- Ties a ball nut to the saddle that it drives along a machine arm.
- Datum: the screw's axis, and the face against which the nut's flange lies.
- Nut: body 73 mm, flange 114 mm with flats 84 mm apart, one facing the saddle; four M10 screws on a 93 mm circle, 30 degrees either side of the centre line parallel to the flats.
- The saddle's back is 50 mm from the axis; M8 screws of class 12.9 come through it with 14 mm left for the thread.
- The arm's wall is 50 mm away on the other side. Two 12 mm proximity switches stand 4 mm out of it, 50 mm above the axis. They sense all metals, aluminium too, at up to 4 mm.
- Worst load: 285 J stopped over 45 mm by a cellular polyurethane buffer, 6.3 kN on average, along the screw.
- Ten a year.

The block is milled from aluminium in two set-ups, 93 x 116 mm and 60 mm long, with a 73 mm bore for the nut.

Its back lies 43 mm from the axis, which leaves 3 mm to the switches, so the housing itself trips them. That also sets the width: at 58 mm to each side it covers a switch that reaches out to 56 mm.

The force acts 50 mm from the saddle and tries to tip the block. The buffer stiffens as it is squeezed, so its peak is more than twice the average; three times, 19 kN, is taken here. With M8 screws 15 and 45 mm from one end, each far screw takes 19,000 x 50 / 100 = 9.5 kN, well under the 25 kN or so to which it is tightened. Along the saddle, friction under the four screws holds about 4 x 25 x 0.15 = 15 kN. So a full crash may shift the block by the play in the saddle's holes, and the axis's zero is checked after one. The threads are 16 mm deep, because aluminium needs more length than steel. They stand 49 mm to each side, well clear of the bore. The M10 threads are 21 mm deep.

CAD program (build123d, mm):

```python
"""Y nut housing, drawn with the screw's axis upright along z, the nut's flange under z = 0 and the saddle toward +x."""

import math
from build123d import *

LEAD_IN = 0.5
PITCH = {3: 0.5, 4: 0.7, 5: 0.8, 6: 1, 8: 1.25, 10: 1.5, 12: 1.75, 16: 2, 24: 3}
CORE = {3: 2.5, 4: 3.3, 5: 4.2, 6: 5, 8: 6.8, 10: 8.5, 12: 10.2, 16: 14, 24: 21}
Y_NUT = (40, 32, 73, 88, 114, 17, 84, 93, 10, (60, 120, 240, 300))
Y_HOUSING = (60, 58, 50, 49, 15)
NUT_HOUSING_BACK = 43
RIGHT = (1, 0, 0)
HANGING = (Align.CENTER, Align.CENTER, Align.MAX)
FLIP = Rot(180, 0, 0)
CUT = Mode.SUBTRACT


def facing(x, y, z, way):
    """A place whose z axis points the given way."""
    return Plane(origin=(x, y, z), z_dir=way).location


def below(points, z=0, frame=Location()):
    """Places on a face that looks down."""
    return [frame * Pos(x, y, z) * FLIP for x, y in points]


def corners(a, b, x=0, y=0):
    return [(x + i * a, y + j * b) for i in (-1, 1) for j in (-1, 1)]


def polar(r, angle):
    return r * math.cos(math.radians(angle)), r * math.sin(math.radians(angle))


def nut_holes(nut):
    return [polar(nut[7] / 2, angle) for angle in nut[9]]


def housing_feet(housing):
    length, _, seat_h, across, along = housing
    return [facing(seat_h, y, z, RIGHT) for y, z in corners(across, along, y=length / 2)]


def block(xs, ys, zs, mode=Mode.ADD):
    """A box between its faces."""
    with Locations((sum(xs) / 2, sum(ys) / 2, sum(zs) / 2)):
        Box(abs(xs[1] - xs[0]), abs(ys[1] - ys[0]), abs(zs[1] - zs[0]), mode=mode)


def drilled(places, d, depth):
    with Locations(*places):
        Cylinder(d / 2, depth, align=HANGING, mode=CUT)


def tapped(places, size, depth):
    """Blind threads, with the tap drill's run-out under them."""
    drilled(places, size, depth)
    drilled(places, CORE[size], depth + 2 * PITCH[size])


def seat(place, d, depth):
    """A bored seat with its lead-in."""
    with Locations(place):
        Cylinder(d / 2, depth, align=HANGING, mode=CUT)
        Cone(d / 2, d / 2 + LEAD_IN, LEAD_IN, align=HANGING, mode=CUT)


nut = Y_NUT
housing = Y_HOUSING

length, half, seat_h = housing[:3]
with BuildPart() as body:
    block((-NUT_HOUSING_BACK, seat_h), (-half, half), (0, length))
    seat(FLIP, nut[2], length)
    tapped(below(nut_holes(nut)), nut[8], 2 * nut[8] + 1)
    tapped(housing_feet(housing), 8, 16)

result = body.part
```
